Needed: the right side plate (seen from the front) of a towing vehicle's nose, between its front panel and a cross wall. y runs back from the front panel's inner face; heights are from the floor.

- The cross wall stands at y 237, and both are welded.
- Front panel: M4 screws 19 mm inboard of the outer face, 56 and 130 high.
- A 20 mm square cross tube lies from y -3 to 17, 145 to 165 high. A bridge plate rests on top at 155.
- A 60 mm axle housing passes through at y 87, 70 high. It moves 8 mm up and down and 2.4 mm fore and aft, and its drive is fitted from below.
- A pivot pin with a 16 mm head is drawn out sideways at y 207, 38 high.
- The suspension spring pushes the bridge up with up to 216 N at y 27, 42 mm inboard of the plate's outer face.
- A stop for the axle housing's upward travel is welded inside, at y 87, 125 high.
- A cable hoop takes one M4 screw at y 145, 133 high.
- 100 a year.

The drive has to come in from below, so the plate cannot simply have a round hole for the axle. It gets a slot 70 mm wide, open at the bottom and rounded at 113 mm. At full bump the housing still has 5 mm above it, and over 2 mm at its sides. A second open slot, 22 mm wide, lets the pivot pin's head pass.

What remains over the axle is a strip 42 mm high. In 4 mm S235 the spring's 216 N bends it with about 12 MPa, even if the cross tube gives no support. The spring pushes 40 mm inboard of the plate's middle, so without the tube it would also twist the strip, with about 41 MPa of shear. Together that makes about 72 MPa, under a third of the steel's yield strength of 235 MPa, so the spring needs no doubler. The stop's blows are still to be tested.

The plate is laser-cut and bent once. The 26 mm flange at the front takes the panel's two M4 threads, which are tapped after welding. A notch in the upper front corner seats the cross tube, and the top edge at 155 mm carries the bridge.

The part in FreeCAD (millimetres):

```python
"""Right nose cheek."""

import math

import FreeCAD as App
import Part
from FreeCAD import Vector

CLEARANCE = {3: 3.4, 4: 4.5, 5: 5.5, 6: 6.6, 8: 9}
TOP_Z = 165
NOSE_Y = -90
BAY_Y, BAY_L = 367, 424  # middle and length of the bay between the bulkheads
BAY_FRONT = BAY_Y - BAY_L / 2
WALL_T = 5
CHEEK_T = 4
BRIDGE_T = 10
PANEL_T = 3
BRIDGE_Z = TOP_Z - BRIDGE_T
RAIL = 20
RAIL_Z = TOP_Z - RAIL / 2
CHEEK_Z, CHEEK_FLANGE, CHEEK_SCREW = 27, 26, 19
NOSE_SCREWS_Z = (56, 130)  # of the end panel
NOSE_CHEEK_L = BAY_FRONT - WALL_T - NOSE_Y - PANEL_T
AXLE_NOTCH, AXLE_NOTCH_Z, PIVOT_ACCESS = 70, 78, 22
NOSE_HOOP = (58, 133)
PIVOT_Y = 120
PIVOT_Z = 38  # low, since the tyre's pull unloads its wheel by PIVOT_Z / PIVOT_Y of itself


def bent(z, t, flange, length):
    """The section of a sheet that is bent to an inner radius of t, with its outer corner on the Z axis."""
    c = 2 * t  # distance of the bend's axis from both outer faces
    k = math.sqrt(0.5)
    a = Vector(-flange, 0, z)
    b = Vector(-c, 0, z)
    d = Vector(0, c, z)
    e = Vector(0, length, z)
    f = Vector(-t, length, z)
    g = Vector(-t, c, z)
    h = Vector(-c, t, z)
    i = Vector(-flange, t, z)
    outer = Part.Arc(b, Vector(-c + 2 * t * k, c - 2 * t * k, z), d)
    inner = Part.Arc(g, Vector(-c + t * k, c - t * k, z), h)
    lines = [Part.LineSegment(p, q) for p, q in ((a, b), (d, e), (e, f), (f, g), (h, i), (i, a))]
    edges = [lines[0], outer, lines[1], lines[2], lines[3], inner, lines[4], lines[5]]
    return Part.Face(Part.Wire([edge.toShape() for edge in edges]))


def notch(y, z, width):
    """A round-topped notch across the cheek, open below, with the middle of its arc at y, z."""
    r = width / 2
    a, b = Vector(0, y - r, 0), Vector(0, y - r, z)
    c, d = Vector(0, y + r, z), Vector(0, y + r, 0)
    edges = [
        Part.LineSegment(a, b),
        Part.Arc(b, Vector(0, y, z + r), c),
        Part.LineSegment(c, d),
        Part.LineSegment(d, a),
    ]
    face = Part.Face(Part.Wire([edge.toShape() for edge in edges]))
    return face.extrude(Vector(-CHEEK_FLANGE, 0, 0))


length = NOSE_CHEEK_L

plate = bent(CHEEK_Z, CHEEK_T, CHEEK_FLANGE, length).extrude(Vector(0, 0, BRIDGE_Z - CHEEK_Z))

cuts = [
    Part.makeCylinder(4 / 2, CHEEK_T, Vector(-CHEEK_SCREW, 0, z), Vector(0, 1, 0))
    for z in NOSE_SCREWS_Z
]
# the cross tube lies here
cuts.append(Part.makeBox(CHEEK_FLANGE, RAIL, RAIL, Vector(-CHEEK_FLANGE, -PANEL_T, RAIL_Z - RAIL / 2)))
# the drive comes in from below
cuts.append(notch(-NOSE_Y - PANEL_T, AXLE_NOTCH_Z, AXLE_NOTCH))
# its pivot pin is drawn out through here
cuts.append(notch(PIVOT_Y - NOSE_Y - PANEL_T, PIVOT_Z, PIVOT_ACCESS))
cuts.append(Part.makeCylinder(
    CLEARANCE[4] / 2, CHEEK_FLANGE,
    Vector(-CHEEK_FLANGE, NOSE_HOOP[0] - NOSE_Y - PANEL_T, NOSE_HOOP[1]), Vector(1, 0, 0),
))

for tool in cuts:
    plate = plate.cut(tool)

result = plate.removeSplitter()
Part.show(result)
```
